Bonded magnets on a servo motor's rotor can't be drilled, so a ring at each end of them must give up metal for balancing, up to 2 g mm an end. It grips a steel shaft seat of 25.06 mm diameter and at least 4.5 mm length, butts against the magnets, which reach 34.26 mm diameter, and carries the edge of a 0.15 mm glass-fibre band wound over them; the rotor must still pass a 35.6 mm bore. It turns at up to 4,500 rpm and reaches 110 °C, and 40,000 are used a year.

A steel ring against the magnets' ends would short some of their flux, so the ring is aluminium 6061-T6. It is round all over and is turned from tube.

The bore is 25 mm, a press fit of 0.06 mm. Aluminium grows more than steel, and at 110 °C 0.026 mm of that is lost; 0.034 mm still grips. Hoop stress is below 0.06 / 25 x 70,000 = 168 MPa, against a yield near 275 MPa.

The outside is 34.2 mm, nearly level with the magnets, so the band runs on to it without a step. At 3.5 mm thick, the ring leaves at least 1 mm of its seat free. A hole of 3 mm, 2.5 mm deep at a radius of 14.8 mm, removes 0.7 g mm, so three side by side reach 2 g mm. They are cut flat with an end mill, which leaves 1 mm of ring; a drill's point would go 0.9 mm deeper, to within 0.1 mm of the magnets.

All edges have 0.4 mm chamfers, which lead the ring on to the shaft from either side.

The model, in build123d:

```python
"""Balance ring."""

from build123d import *

LEAD_IN = 0.4
RING_SEAT_D = 25  # the ring's bore; the shaft's seat is 0.06 larger
CORE_D = 27  # the magnets lie on the shaft itself
MAGNET_T = 3.6
BALANCE_D = CORE_D + 2 * MAGNET_T
BALANCE_T = 3.5


def half_section(*points, rounds=()):
    """A face to revolve about z, through (radius, z); rounds: (index of a point, its radius)."""
    with BuildSketch(Plane.XZ) as sketch:
        Polygon(*points, align=None)
        for index, r in rounds:
            fillet(sketch.vertices().sort_by_distance(points[index])[0], r)
    return sketch.sketch


a, b, edge = RING_SEAT_D / 2, BALANCE_D / 2, LEAD_IN
with BuildPart() as ring:
    revolve(half_section(
        (a + edge, 0), (b - edge, 0), (b, edge), (b, BALANCE_T - edge), (b - edge, BALANCE_T), (a + edge, BALANCE_T), (a, BALANCE_T - edge), (a, edge)), Axis.Z)

result = ring.part
```
